Cables and air tubes climb beside the mast of our spray cart, and need a light pole to lean on for the first metre.

The pole stands on a steel floor inside a frame tube; that point is the datum. It passes a 22 mm hole between 40 and 45 mm up. A clip on the mast, with a 20.6 mm eye from 879 to 889 mm up, holds it by one M5 screw. The eye's middle lies 26 mm nearer the mast than the foot. A hose coupling hangs over the pole from 1,099 mm up and must stay clear.

Tubes may tug the top sideways with 50 N. It goes in from above and should come out again without touching the welded frame. Outdoors, 20 a year.

Hole and eye settle the outside at 20 mm, so I take round tube with a 2 mm wall. The length is 1,029 mm, enough for the first metre and about 70 mm short of the hose coupling.

Leaning 26 mm over the height of the clip tilts it by only 1.7°. Square-sawn ends are good enough, and the play in hole and eye absorbs the tilt.

The tug of 50 N acts about 145 mm above the clip and gives 7.3 N m. With a section modulus of 464 mm³ that is 16 MPa, so 6063 aluminium is plenty. The tube weighs about 0.3 kg and drops in from above by hand.

No holes are needed, since the clip's screw presses on the outside. The tube is anodised for the weather, its top gets a plug, and the open foot lets water out.

CAD program (FreeCAD, mm):

```python
"""Cable pole."""

import FreeCAD as App
import Part
from FreeCAD import Vector

FRAME, FRAME_WALL, FRAME_Z = 50, 5, 231  # square tube and the height of its middle
ROUND_WALL = 2
POLE_D = 20
POLE_FOOT = (-72, FRAME_Z - FRAME / 2 + FRAME_WALL)
POLE_TOP = (-42, 1240)

POLE_WAY = Vector(POLE_TOP[0] - POLE_FOOT[0], 0, POLE_TOP[1] - POLE_FOOT[1])

tube = Part.makeCylinder(POLE_D / 2, POLE_WAY.Length)
tube = tube.cut(Part.makeCylinder(POLE_D / 2 - ROUND_WALL, POLE_WAY.Length))

result = tube
Part.show(result)
```
